The shank of a prosthetic leg stands on the foot through this part, which forms the moving half of a ball joint. Datum: the joint's centre, z up, x to the toe.

- The plastic seat is 27 mm in diameter. A lip closes over the joint to an opening of 25 mm at z 5, and the joint must tilt at least 18° any way.
- The shank's clamp has an 18 mm bore from z 24 to a floor at z 47. A slot across that floor, 8.1 mm wide along x and centred at y 1, is open up to z 52 and fixes the direction.
- A steel keel must be held from below. Its tongue is 4 mm thick, spans x -7.5 to 8.5 and reaches up to z 2.5. A 3 mm cross pin, 20 mm long, lies at z -1.5.
- Loads: 3,750 N down, 52 N m sideways.
- Outdoors, greased; 20 a year.

Ball and stem are one turned piece of 7075-T6, so no joint sits at the neck. The whole ball is finished in one chucking, polished, hard anodised and lapped. It is cut to 26.94 mm, and the coat brings it to 26.98 mm.

The stem is 17.94 mm before coating. Sideways, 52 N m gives 92 MPa in it. A 1 mm neck radius is small enough for the lip to clear to 24.5°.

The stem's shoulder bears on the clamp's floor, on about 110 mm² beside the slot, or 34 MPa. A tang 8 mm wide and 4.5 mm high stands on it, off centre by 1 mm, so it carries yaw and fits one way round.

Under the ball, a mortise 4.08 mm wide takes the keel with room for epoxy, since a press fit could swell the lapped ball. The cross pin backs up the bond.

The model, in FreeCAD:

```python
"""Ball stud. The ankle's ball and its stem, with a tang for the tube connector and a mortise for the keel."""

import FreeCAD as App
import Part
from FreeCAD import Vector
import math

lead_in = 0.5
seat_d, ball_play = 27, 0.06  # the ball's hard coat takes 0.04 of its play
stem_d, stud_neck_r = 18, 1  # the neck clears the lip to 24.5 degrees; full pitch and full roll together need 17.6
stem_play, stem_top = 0.06, 47  # play before coating; the stem's end bears on the floor of the clamp's bore
tang_y, tang_w, tang_h = 1, 8, 4.5  # off centre on the stem's end, it carries the yaw and fits one way round
stud_pole = -13  # the ball's pole is faced off
keel_t = 4
tongue_x, tongue_top = (-7.5, 8.5), 2.5  # off centre, so that the pin goes in only with the keel the right way round
keel_play, mortise_room, mortise_corner = 0.08, 1, 1.6  # epoxy fills the play, since a press fit would swell the lapped ball
keel_pin_d = 3
keel_pin_z = -1.5
keel_pin_mouth_d = 4.2

ball_r = (seat_d - ball_play) / 2
stem_r = (stem_d - stem_play) / 2
stud_top = stem_top + tang_h


def edges_at(shape, z):
    """The edges centred at that height."""
    return [edge for edge in shape.Edges if abs(edge.CenterOfMass.z - z) < 1e-3]


# Ball and stem
stem = Part.makeCylinder(stem_r, stud_top)
stem = stem.makeChamfer(2 * lead_in, edges_at(stem, stud_top))
stud = Part.makeSphere(ball_r).fuse(stem).removeSplitter()
neck_z = math.sqrt(ball_r**2 - stem_r**2)
stud = stud.makeFillet(stud_neck_r, edges_at(stud, neck_z))
stud = stud.cut(Part.makeBox(seat_d, seat_d, seat_d, Vector(-seat_d / 2, -seat_d / 2, stud_pole - seat_d)))

# Tang
for side in (-1, 1):
    y = tang_y + side * (tang_w + stem_d) / 2
    stud = stud.cut(Part.makeBox(stem_d, stem_d, tang_h, Vector(-stem_d / 2, y - stem_d / 2, stem_top)))
stud = stud.makeChamfer(lead_in, [edge for edge in edges_at(stud, stud_top) if isinstance(edge.Curve, Part.Line)])

# Mortise
mortise_w = keel_t + keel_play
mortise = Part.makeBox(
    tongue_x[1] - tongue_x[0] + 2 * mortise_room,
    mortise_w,
    seat_d,
    Vector(tongue_x[0] - mortise_room, -mortise_w / 2, tongue_top - seat_d),
)
mortise = mortise.makeFillet(mortise_corner, edges_at(mortise, tongue_top - seat_d / 2))
stud = stud.cut(mortise)

# Keel pin's hole, countersunk on the -y side
pin_start, across = Vector(0, -ball_r, keel_pin_z), Vector(0, 1, 0)
stud = stud.cut(Part.makeCylinder(keel_pin_d / 2, seat_d, pin_start, across))
stud = stud.cut(Part.makeCone(keel_pin_mouth_d / 2, 0, keel_pin_mouth_d / 2, pin_start, across))

result = stud
Part.show(result)
```
